In each stage of a coolant pump, a loose PTFE ring seals round the impeller's neck. This part keeps the ring in its place on the stage's floor and lets it centre itself. Heights count from the floor's upper face.

- Ring: 46 mm outside, 38.1 mm bore, 3 mm thick. It must be free to shift 0.5 mm in every direction, and must not lift off or tilt far.
- The ring is already in place when this part is fixed, and must not be heated.
- Floor: 1 mm stainless sheet, with a 41 mm hole in the middle, flat out to 99.9 mm diameter.
- Impeller: its neck is 37.6 mm across and flares into a disc whose underside turns 6.2 mm above the floor, at 3,450 rpm.
- The coolant reaches 90 °C and carries fines, which must not pack round the ring.
- 40,000 are needed a year.

A dished cap of 0.6 mm 304 sheet goes over the ring and is welded to the floor at its rim. Blanking, dishing and piercing suit 40,000 a year.

- **Pocket:** 47 mm across and 3.5 mm high inside. That gives the ring 0.5 mm a side and 0.5 mm of lift. The roof's 41 mm hole keeps at least 2 mm of roof over the ring when it has shifted.
- **Height:** the top is 4.1 mm above the floor, 2.1 mm below the turning disc.
- **Rim:** the flange runs out to 99 mm diameter. Its inner edge is 23 mm from the ring, so the weld's heat stays away from the PTFE.
- **Raised web:** between pocket and rim the sheet stands 1.6 mm off the floor, with four 5 mm holes on a 78 mm circle. Coolant can pass through them and under the web to the ring, and carry fines out. A web lying on the floor would shut the holes.

The part in CadQuery (millimetres):

```python
"""Ring retainer."""

import cadquery as cq

FLOOR_HOLE = 41
NECK_RING_D = 46
NECK_FLOAT = 0.5
RETAINER_D, RETAINER_T, RETAINER_H, RETAINER_LIFT, RETAINER_RIM = 99, 0.6, 3.5, 1.6, 3.5
FLUSH_PCD, FLUSH_HOLE = 78, 5


def outline(points):
    """A face through corners (u, v) or (u, v, radius)."""
    corners = [p[:2] for p in points]
    sketch = cq.Sketch().polygon(corners + corners[:1])
    for u, v, radius in (p for p in points if len(p) == 3):
        sketch = sketch.reset().vertices(cq.selectors.NearestToPointSelector((u, v, 0))).fillet(radius)
    return sketch.reset()


def revolved(points):
    """Revolves the half section (r, z) about Z."""
    return cq.Workplane("XZ").placeSketch(outline(points)).revolve(360, (0, 0, 0), (0, 1, 0))


def upper_skin(lower, t):
    """The other face of a pressing of thickness t; both run outward from the axis."""
    ways = [(cq.Vector(*b[:2]) - cq.Vector(*a[:2])).normalized() for a, b in zip(lower, lower[1:])]
    skin = []
    for p, a, b in zip(lower, ways[:1] + ways, ways + ways[-1:]):
        shift = cq.Vector(-a.y - b.y, a.x + b.x) * (t / (1 + a.dot(b)))
        radius = [r - t if a.cross(b).z > 0 else r + t for r in p[2:]]
        skin.append((p[0] + shift.x, p[1] + shift.y, *radius))
    return skin


RETAINER_LOWER = [(FLOOR_HOLE / 2, RETAINER_H), (NECK_RING_D / 2 + NECK_FLOAT, RETAINER_H, 0.6), (NECK_RING_D / 2 + NECK_FLOAT, RETAINER_LIFT, 1.2),
                  (RETAINER_D / 2 - RETAINER_RIM - 3, RETAINER_LIFT, 1.5), (RETAINER_D / 2 - RETAINER_RIM, 0, 2), (RETAINER_D / 2, 0)]

flush_holes = (
    cq.Workplane("XY")
    .polarArray(FLUSH_PCD / 2, 45, 360, 4)
    .circle(FLUSH_HOLE / 2)
    .extrude(RETAINER_H)
)

retainer = revolved(RETAINER_LOWER + upper_skin(RETAINER_LOWER, RETAINER_T)[::-1]).cut(flush_holes)

result = retainer
```
